Electronics in an underwater vehicle's hull ride on a carrier that slides out with the hull's end closure. Datum: the closure's inner face and the hull's axis.

- Hull bore: 440 mm.
- The closure has two M8 threads, 80 mm either side of the axis and 136 mm below it.
- The cases must stand 104 mm below the axis, on M6 screws from below: hub at 38 mm (±115); computer, 11 kg, at 95 and 285 mm (±50); interface unit, 6.5 kg, at 360 and 460 mm (±70); connector at 505 mm (±45).
- The connector plugs itself into a fixed socket on a bulkhead 560 mm from the closure. The 4 mm bevel on its nose and the socket's 3 mm funnel together catch it up to 7 mm off.
- A support ring at 315 mm has a ledge 109 mm below the axis, with M6 threads at ±115. It has 2 mm of play all round in the bore.
- Outside the hull, the closure alone carries everything: 18.5 kg of cases, and the ring of 1.8 kg.
- Four a year, used in dry air.

Pulled out of the hull, the tray is a cantilever. The cases, the ring and its own weight make about 62 N m at the closure. Sheet 300 mm wide and 5 mm thick then bears 62,000 / (300 × 5² / 6) = 50 MPa, well within 5052-H32. That thickness also fills the height between the cases' feet and the ring's ledge.

Stiffness is another matter. Without help the free end would sag by some 18 mm, and the connector there would miss its mate. In the hull the ring carries the tray, so its screws get two holes of their own. The ring lies 2 mm low in the bore and the tray bends a little beyond it, so the connector still hangs some 4 mm low, which bevel and funnel together take up.

The laser cuts outline and holes, and one fold turns down a 48 mm flange for the closure's M8 screws. I choose 5052 because it bends without cracking at a 6 mm inside radius. The tray is 555 mm long, which leaves room beyond the connector's feet.

The model, in CadQuery:

```python
"""Fore tray. The origin lies in the closure's inner face, level with the tray's top, 104 mm below the hull's axis. z points up, and the tray runs toward -y."""

import cadquery as cq

CLEAR = {3: 3.4, 5: 5.5, 6: 6.6, 8: 9, 10: 11, 12: 13.5, 16: 16.5}


def corners(x, y):
    return [(i * x, j * y) for j in (-1, 1) for i in (-1, 1)]


HULL_Y = (830, 1440, 1470, 3245)  # the sealing faces, from the front
SPIGOT_LEN = 25
TRAY_W = 300
TRAY_LEN = 555
TRAY_T = 5
TRAY_H = 48
TRAY_BEND_R = 6
TRAY_SCREW_X, TRAY_SCREW_Z = 80, -32
TRAY_Y = HULL_Y[0] + SPIGOT_LEN  # inner face of the hull's fore end closure, on which this tray stands
TRAY_RING_Y = -315
LEDGE_SCREW_X = 115
# The bought cases on the tray: where each stands, and its tapped feet
COMPUTER = ((0, -190), corners(50, 95))
INTERFACE = ((0, -410), corners(70, 50))
SENSOR_HUB = ((0, -38), [(-115, 0), (115, 0)])
DRAWER_SOCKET = (130, 80, 30)
DRAWER_GAP = 5
SOCKET_BAR = (404, 90, 5)
SOCKET_BAR_Y = HULL_Y[1] - SPIGOT_LEN  # where this tray's fixed socket is mounted, on the bulkhead
PLUG_SIZE, PLUG_FEET = (130, 30, 150), [(-45, 0), (45, 0)]
PLUG_SETBACK = SOCKET_BAR[2] + DRAWER_SOCKET[2] + DRAWER_GAP + PLUG_SIZE[1] / 2
FORE_PLUG = ((0, PLUG_SETBACK - (SOCKET_BAR_Y - TRAY_Y)), PLUG_FEET)
FORE_UNITS = (COMPUTER, INTERFACE, SENSOR_HUB, FORE_PLUG)


def unit_holes(units):
    return [(at[0] + x, at[1] + y) for at, feet in units for x, y in feet]


TRAY_MOUNT_HOLES = [(side * TRAY_SCREW_X, TRAY_SCREW_Z) for side in (-1, 1)]
TRAY_RING_SCREWS = [(side * LEDGE_SCREW_X, TRAY_RING_Y) for side in (-1, 1)]
FORE_TRAY_HOLES = unit_holes(FORE_UNITS)

bend = TRAY_BEND_R + TRAY_T  # outer radius of the fold

# The folded section, across the tray's full width
tray = (
    cq.Workplane("YZ")
    .moveTo(-TRAY_LEN, 0)
    .lineTo(-bend, 0)
    .tangentArcPoint((0, -bend), relative=False)
    .lineTo(0, -TRAY_H)
    .lineTo(-TRAY_T, -TRAY_H)
    .lineTo(-TRAY_T, -bend)
    .tangentArcPoint((-bend, -TRAY_T), relative=False)
    .lineTo(-TRAY_LEN, -TRAY_T)
    .close()
    .extrude(TRAY_W / 2, both=True)
)

# Screws down through the tray
tray = (
    tray.copyWorkplane(cq.Workplane("XY"))
    .pushPoints(TRAY_RING_SCREWS + FORE_TRAY_HOLES)
    .hole(CLEAR[6])
)

# Screws aft through the flange, into the closure
tray = (
    tray.copyWorkplane(cq.Workplane("XZ", origin=(0, -TRAY_T, 0)))
    .pushPoints(TRAY_MOUNT_HOLES)
    .hole(CLEAR[8])
)

result = tray
```
